On the inner face of a robot's wrist arm, screws and motor leads lie in an open pocket. A cover has to keep welding dust out and leads in.

Measured on that face from the wrist's bending axis (x forward, z up):
- Pocket: 52 mm across, centred
- Lead groove: 14 mm wide, from (−14, −8) to (−64, −36)
- A motor cover takes over from x −47 rearward; the two must meet without a gap that matters
- M3 threads at (±28.6, 16.5) and (0, −33)
- Rubber gasket, 0.5 mm, pressed to 0.4 mm
- A torch cable moves past, 24 mm clear of the face; nothing sharp may touch it
- No load but the screws; 1,000 a year

A flat plate is enough, as nothing in the pocket stands above the face. I use 1.5 mm aluminium, stiff enough with screws under 60 mm apart, laser cut and deburred for the cable's sake, then painted.

The main outline is a disc of 46 mm radius, which leaves a 20 mm rim round the pocket for gasket and screws. The disc alone would leave the groove open where it runs out to the rear. So a tongue with 4 mm corners reaches to x −46.8, only 0.2 mm short of the motor cover, and spans the groove's full width there. The three holes are 3.4 mm, which gives the cap room to settle beside its neighbour.

The model, in FreeCAD:

```python
"""Hub cap, drawn flat from the wrist's bending axis: x is forward, y is up (z on the wrist arm's face), and the thickness runs along z, from the gasket outward."""

import math
import FreeCAD as App
import Part
from FreeCAD import Vector

CLEAR = {3: 3.4, 4: 4.5, 5: 5.5, 6: 6.6, 8: 9, 10: 11, 12: 13.5, 14: 15.5, 16: 18}  # ISO 273 medium, but for M16, which has 17.5 there
WRIST_R = 47
POD_SPAN = (-111, -47)


def polar(r, angle, z=0):
    return Vector(r * math.cos(math.radians(angle)), r * math.sin(math.radians(angle)), z)


def ring(pcd, count, start=0):
    return [polar(pcd / 2, start + 360 * k / count) for k in range(count)]


def outline(circles):
    """The face inside a band drawn anticlockwise round circles (u, v, r)."""
    wheels = [(Vector(u, v, 0), r) for u, v, r in circles]
    pairs = list(zip(wheels, wheels[1:] + wheels[:1]))
    normals = [math.degrees(math.atan2((b - a).y, (b - a).x) - math.acos((r - s) / (b - a).Length)) for (a, r), (b, s) in pairs]
    edges = []
    for k, ((a, r), (b, s)) in enumerate(pairs):
        come, go = normals[k - 1], normals[k]
        turn = (go - come) % 360
        edges.append(Part.Arc(*(a + polar(r, t) for t in (come, come + turn / 2, go))).toShape())
        edges.append(Part.LineSegment(a + polar(r, go), b + polar(s, go)).toShape())
    return Part.Face(Part.Wire(edges))


CAP_SPOTS = ring(66, 3, 30)
COVER_T = 1.5
HUB_CAP_OUTLINE = [(0, 0, WRIST_R - 1), *((POD_SPAN[1] + 4.2, z, 4) for z in (-12, -37))]  # its tongue covers the lead groove as far as the pod
screw = CLEAR[3]

sheet = outline(HUB_CAP_OUTLINE).extrude(Vector(0, 0, COVER_T))
holes = [Part.makeCylinder(screw / 2, COVER_T + 2, p - Vector(0, 0, 1)) for p in CAP_SPOTS]

result = sheet.cut(holes)
Part.show(result)
```
